On a robot's main swivel, this gear passes a servo motor's torque to a larger spur gear. That gear has 109 teeth of module 2.5 at 20°, lies 170 mm from the motor's axis and spans 59 to 79 mm from the motor's mounting face. The motor's shaft is 35 mm in diameter and 79 mm long, with a 43 mm shoulder at 5 mm, a 10 × 8 mm key between 44 and 76 mm, and an M10 thread in its end. The motor gives 75 N m for seconds and runs at 4,200 rpm. A pocket 84 mm wide and 88 mm deep surrounds the gear, which runs in grease. In the middle of its floor a well, at least 22 mm wide and 97 mm deep from the motor's mounting face, leaves room for a screw's head. Production is 300 a year.

The centre distance settles the teeth: 2 × 170 / 2.5 − 109 = 27. At 75 N m the tooth force is 75 / 0.03375 = 2,220 N. Over the 20 mm of mating face that is about 127 MPa at the tooth's root, comfortable for carburized 16MnCr5. The pitch line runs at 15 m/s, so the hobbed teeth are ground after hardening.

The teeth are 25 mm wide and overlap the mating gear at both sides, so small errors in height don't cost face width. A 52 mm hub reaches back to the shaft's shoulder and leaves 5.2 mm of steel above the keyway.

The bore is 0.01 mm over the shaft and slides on. The gear ends 1 mm beyond the shaft, so a washer and screw in the shaft's end clamp it against the shoulder. With a tip diameter of 72.5 mm it clears the pocket by almost 6 mm all round.

CAD program (build123d, mm):

```python
"""J1 pinion."""

from dataclasses import dataclass
from functools import cache
from math import acos, asin, atan2, copysign, cos, degrees, hypot, pi, radians, sin, tan
from build123d import *

PITCH = {3: 0.5, 4: 0.7, 5: 0.8, 6: 1, 8: 1.25, 10: 1.5, 12: 1.75, 16: 2, 20: 2.5}  # ISO 261
TIGHT = 0.03  # the interference of a press fit
SNUG = 0.01  # a journal is this much over its size, and a seat for a bearing or key this much under
CUT = Mode.SUBTRACT
ALONG = {"X": Vector(1, 0, 0), "Y": Vector(0, 1, 0), "Z": Vector(0, 0, 1)}
CENTRE = (0, 0)


def plane(axis, level):
    """The sketch plane square to an axis. Its coordinates are y, z for X; x, z for Y; x, y for Z."""
    return {"X": Plane.YZ.offset(level), "Y": Plane.XZ.offset(-level), "Z": Plane.XY.offset(level)}[axis]


def spot(axis, at, level):
    return plane(axis, level).from_local_coords((*at, 0))


def polar(radius, angle, at=CENTRE):
    return at[0] + radius * cos(radians(angle)), at[1] + radius * sin(radians(angle))


def stand(axis, at, level, way=1, turn=0):
    """The place of a round part: its z along the axis (way -1: against it), its x at the angle turn."""
    return Location(Plane(spot(axis, at, level), spot(axis, polar(1, turn), 0), ALONG[axis] * way))


def oblong(u0, u1, v0, v1, radius=0):
    return [(u0, v0, radius), (u1, v0, radius), (u1, v1, radius), (u0, v1, radius)]


def outline(corners, inset=0):
    """A sketch through corners (u, v) or (u, v, radius), anticlockwise; inset moves all its sides inward."""
    points, runs = [Vector(*c[:2]) for c in corners], []
    for k, (corner, point) in enumerate(zip(corners, points)):
        come, go = (point - points[k - 1]).normalized(), (points[(k + 1) % len(points)] - point).normalized()
        bend = atan2(come.cross(go).Z, come.dot(go))
        inward = ALONG["Z"].cross(come + go).normalized()
        point += inward * (inset / cos(bend / 2))
        if len(corner) > 2 and corner[2]:
            radius = copysign(corner[2], bend) - inset
            leg = radius * tan(bend / 2)
            runs.append([point - come * leg, point + inward * (radius / cos(bend / 2) - radius), point + go * leg])
        else:
            runs.append([point])
    return joined(runs)


def band(circles, inset=0):
    """A sketch that wraps circles (u, v, radius) anticlockwise as a belt does; a negative radius is a hollow corner."""
    circles = [(u, v, r - inset) for u, v, r in circles]
    leave = [degrees(atan2(b[1] - a[1], b[0] - a[0]) + asin((a[2] - b[2]) / hypot(b[0] - a[0], b[1] - a[1]))) - 90 for a, b in zip(circles, circles[1:] + circles[:1])]
    runs = []
    for k, (u, v, r) in enumerate(circles):
        wrap = (leave[k] - leave[k - 1]) % (360 if r > 0 else -360)
        runs.append([Vector(*polar(r, leave[k - 1] + wrap * share, (u, v))) for share in (0, 0.5, 1)])
    return joined(runs)


def joined(runs):
    edges = []
    for run, after in zip(runs, runs[1:] + runs[:1]):
        if len(run) == 3:
            edges.append(Edge.make_three_point_arc(*run))
        if (after[0] - run[-1]).length > 1e-6:
            edges.append(Edge.make_line(run[-1], after[0]))
    return Face(Wire(edges))


def disc(diameter, at=CENTRE):
    return Face(Wire.make_circle(diameter / 2, Plane((*at, 0))))


def prism(sketches, axis, start, end, mode=Mode.ADD):
    """Extrudes one sketch or several between two levels."""
    sketches = sketches if isinstance(sketches, list) else [sketches]
    extrude([plane(axis, start) * sketch for sketch in sketches], abs(end - start), ALONG[axis] * copysign(1, end - start), mode=mode)


def turned(profile, axis="Z", spots=(CENTRE,), mode=Mode.ADD):
    """Revolves corners (radius, level) or (radius, level, fillet) about the axis, at each spot."""
    half = Plane.XZ * outline(profile)
    add([stand(axis, at, 0, turn=90) * Solid.revolve(half, 360, Axis.Z) for at in spots], mode=mode)


@dataclass
class Holes:
    """A pattern of holes: drilled, reamed, flat (a counterbore), tapped (through) or blind (tapped, and drilled two pitches deeper)."""
    axis: str
    spots: list
    d: float
    mouth: float
    floor: float
    kind: str = "drilled"
    fine: float = 0

    @property
    def pitch(self):
        return self.fine or PITCH[self.d]

    @property
    def core(self):
        return round(self.d - self.pitch + 0.01, 1)

    @property
    def bottom(self):
        return self.floor + (copysign(2 * self.pitch, self.floor - self.mouth) if self.kind == "blind" else 0)

    @property
    def threads(self):
        return [{"male": False, "d": self.d, "pitch": self.pitch, "from": spot(self.axis, at, self.mouth), "to": spot(self.axis, at, self.floor)} for at in self.spots]

    def cut(self):
        run_out = [(self.core / 2, self.floor), (self.core / 2, self.bottom)] if self.kind == "blind" else []
        turned([(0, self.mouth), (self.d / 2, self.mouth), (self.d / 2, self.floor), *run_out, (0, self.bottom)], self.axis, self.spots, CUT)


@dataclass(frozen=True)
class Key:
    """A DIN 6885 key on the +x side of a shaft along z."""
    shaft: float
    width: float
    height: float
    depth: float
    length: float

    @property
    def reach(self):
        return self.shaft / 2 - self.depth + self.height + 0.3

    def sketch(self, under=0):
        end = (self.length - self.width) / 2
        return band([(0, -end, self.width / 2), (0, end, self.width / 2)], under / 2)

    def cut_seat(self, level):
        prism(Pos(0, level) * self.sketch(SNUG), "X", self.shaft / 2 - self.depth, self.shaft, CUT)

    def cut_way(self, start, end):
        prism(outline(oblong(0, self.reach, -self.width / 2, self.width / 2)), "Z", start, end, CUT)

    def placed(self, shaft, level):
        return shaft * Pos(self.shaft / 2 - self.depth, 0, level) * make_key(self)


def machine(*features):
    for feature in features:
        feature.cut()


@dataclass(frozen=True)
class Spur:
    """Involute teeth at 20 degrees between two levels, the first on +x."""
    module: float
    teeth: int
    start: float
    end: float

    @property
    def tip(self):
        return self.module * (self.teeth / 2 + 1)

    @property
    def backlash(self):
        return 0.06 * self.module


KEY_35, KEY_22, KEY_16, KEY_15, TUBE_KEY = Key(35, 10, 8, 5, 32), Key(22, 6, 6, 3.5, 25), Key(16, 5, 5, 3, 20), Key(15, 5, 5, 3, 14), Key(35, 5, 3, 1.8, 12)
COLLAR_Z = 5
TUBE_SEAL = (45, 55, 6)
J1_PINION = Spur(2.5, 27, 55, 80)
J3_PINION = Spur(2, 22, 42, 64)
PITCH_WHEEL, FLANGE_WHEEL, WRIST_PINION = Spur(1.5, 34, 10, 22), Spur(1.5, 34, 0, 12), Spur(1.5, 24, 14, 26)
CHEEK_GEAR = Spur(1.5, 24, 8, 18)


def half_tooth(module, teeth, radius, backlash):
    """Half the angle that an involute tooth covers at a radius, in degrees."""
    pitch_r = module * teeth / 2
    involute = [tan(a) - a for a in (acos(min(1, pitch_r * cos(radians(20)) / r)) for r in (pitch_r, radius))]
    return degrees((pi * module / 2 - backlash) / 2 / pitch_r + involute[0] - involute[1])


def cut_teeth(gear):
    root = gear.tip - 2.25 * gear.module
    foot = max(root, gear.module * gear.teeth / 2 * cos(radians(20)))
    runs = []
    for k in range(gear.teeth):
        for side in (-1, 1):
            flank = [Vector(*polar(r, 360 * k / gear.teeth + side * half_tooth(gear.module, gear.teeth, r, gear.backlash))) for r in (root, foot, (foot + gear.tip) / 2, gear.tip + 0.1)]
            both = [flank[:1], flank[1:]] if foot > root else [flank[1:]]
            runs += both if side < 0 else [run[::-1] for run in both[::-1]]
    prism(Face(disc(2 * gear.tip + 4).outer_wire(), [joined(runs).outer_wire()]), "Z", gear.start, gear.end, CUT)


def keyed_blank(gear, key, hub, hub_end, fit):
    """The profile of a gear with a hub on one side; fit: how much its bore is over size. Pinions and cheek gears slide on, wheels are pressed on."""
    bore, low, high = (key.shaft + fit) / 2, min(gear.start, hub_end), max(gear.end, hub_end)
    teeth = [(gear.tip, gear.start), (gear.tip, gear.end)]
    r = hub / 2
    side = [(r - 1.5, low), (r, low + 1.5), (r, gear.start), *teeth] if hub_end < gear.start else [*teeth, (r, gear.end), (r, high - 1.5), (r - 1.5, high)]
    return [(bore + 0.5, low), *side, (bore + 0.5, high), (bore, high - 0.5), (bore, low + 0.5)]


KEYED_GEARS = {"J1 pinion": (J1_PINION, KEY_35, 52, COLLAR_Z, SNUG), "J3 pinion": (J3_PINION, KEY_22, 36, COLLAR_Z, SNUG), "Wrist pinion": (WRIST_PINION, KEY_16, 28, 0, 2 * SNUG),
               "Pitch wheel": (PITCH_WHEEL, TUBE_KEY, TUBE_SEAL[0], 0, SNUG - TIGHT), "Flange wheel": (FLANGE_WHEEL, KEY_15, 25, 14.5, -SNUG), "Cheek gear": (CHEEK_GEAR, KEY_15, 25, 0, 2 * SNUG)}


@cache
def make_keyed_gear(name):
    gear, key, _, hub_end, _ = KEYED_GEARS[name]
    with BuildPart() as wheel:
        turned(keyed_blank(*KEYED_GEARS[name]))
        cut_teeth(gear)
        key.cut_way(min(gear.start, hub_end), max(gear.end, hub_end))
        if name in SET_SCREW_HOLES:
            machine(SET_SCREW_HOLES[name])
    return wheel.part


@cache
def make_key(key):
    with BuildPart() as bar:
        prism(key.sketch(), "X", 0, key.height)
    return bar.part


SET_SCREW_HOLES = {"Wrist pinion": Holes("X", [(0, 7)], 6, -KEYED_GEARS["Wrist pinion"][2] / 2, 1 - KEY_16.shaft / 2, "tapped"),
                   "Tube mitre gear": Holes("X", [(0, 47)], 4, -TUBE_SEAL[0] / 2, 1 - TUBE_KEY.shaft / 2, "tapped")}

result = make_keyed_gear('J1 pinion')
```
